Job: a crosswise partition in a cutlery tray, between the teaspoons in front and three bays behind. When the drawer is slammed, knives and forks slide against it.

Take x = 0 at the left wall's inner face, running right, and z = 0 on the painted floor. The left end enters a slot in that wall with its floor at x = -3 mm. The right end enters a slot in a lengthwise partition, whose face is at x = 175.25 and slot floor at 176.75. Both slots are 4.7 mm wide. The rim is at z = 38.

Two more partitions, 4.5 mm thick and equally high, end at its rear face, centred at x = 57.5 and 117.5. They reach 1.25 mm into it, give or take 0.25, and it must hold them sideways against 75 N each.

It must survive 150 N pushed against its middle, and stiffen the floor. We build 50,000 trays a year, one in each; they are wiped damp.

The two housings for the rear partitions decide this part, since they weaken it where it bends. They are 4.7 mm wide and 1.5 mm deep, in a 4.5 mm strip that fits the end slots with 0.2 mm for glue. That leaves 3.0 mm.

With 150 N at mid-span and the ends free to turn, the moment at a housing's inner edge is about 75 × 60 = 4,500 N·mm. On 38 × 3.0² / 6 = 57 mm³ that is 79 MPa. Laminated bamboo, grain lengthwise, breaks at roughly 100 MPa. Housings 2 mm deep would raise the stress to about 114 MPa.

Length is 179.25 mm, 0.5 mm less than the distance between slot floors, so it goes in without bowing. The foot is square, to be glued to the floor as a rib; the top edges have 0.5 mm rounds.

It is crosscut from moulded strip. Both housings are on one face and run the full height, so the router cuts them in one set-up. Clear varnish finishes it.

The model, in CadQuery:

```python
"""Cross divider. In the solid, x = 0 is its mid-length, 86.875 mm from the left wall's inner face, and x runs left; its rear face looks to -y."""

import cadquery as cq

WIDTH = 250
HEIGHT = 45
WALL = 7.5
DIVIDER = 4.5
EASE = 0.5  # break on the inner edges, where hands reach in
PITCH = 60  # of the three lengthwise dividers
WALL_HOUSING = 3  # depth of a divider's seat in a wall
DIVIDER_HOUSING = 1.5  # depth of its seat in another divider
FIT = 0.2  # room for glue across a housing or groove
END_PLAY = 0.5  # along a divider, so that it goes in without bowing
BASE = 3  # stock MDF
LIP = 4  # wall under the base
INNER_WIDTH = WIDTH - 2 * WALL
FLOOR = LIP + BASE
DIVIDER_HEIGHT = HEIGHT - FLOOR  # what paint and glue add is sanded off with the rim
HOUSING_WIDTH = DIVIDER + FIT
# Positions from here to CROSS_X are from the middle of the tray, x running right
SHORT_XS = [-PITCH, 0]
LONG_X = PITCH
CROSS_LEFT = -INNER_WIDTH / 2 - WALL_HOUSING
CROSS_RIGHT = LONG_X - DIVIDER / 2 + DIVIDER_HOUSING
CROSS_LENGTH = CROSS_RIGHT - CROSS_LEFT - END_PLAY
CROSS_X = (CROSS_LEFT + CROSS_RIGHT) / 2
CROSS_HOUSINGS = [CROSS_X - x for x in SHORT_XS]
length = CROSS_LENGTH
housings = CROSS_HOUSINGS

# The lower edge stays square, as the glue face for the base
strip = (
    cq.Workplane("XY")
    .box(length, DIVIDER, DIVIDER_HEIGHT, centered=(True, True, False))
    .faces(">Z")
    .edges("|X")
    .fillet(EASE)
)

seats = (
    cq.Workplane("XZ", origin=(0, -DIVIDER / 2, 0))
    .pushPoints([(x, DIVIDER_HEIGHT / 2) for x in housings])
    .rect(HOUSING_WIDTH, DIVIDER_HEIGHT)
    .extrude(-DIVIDER_HOUSING)
)

result = strip.cut(seats)
```
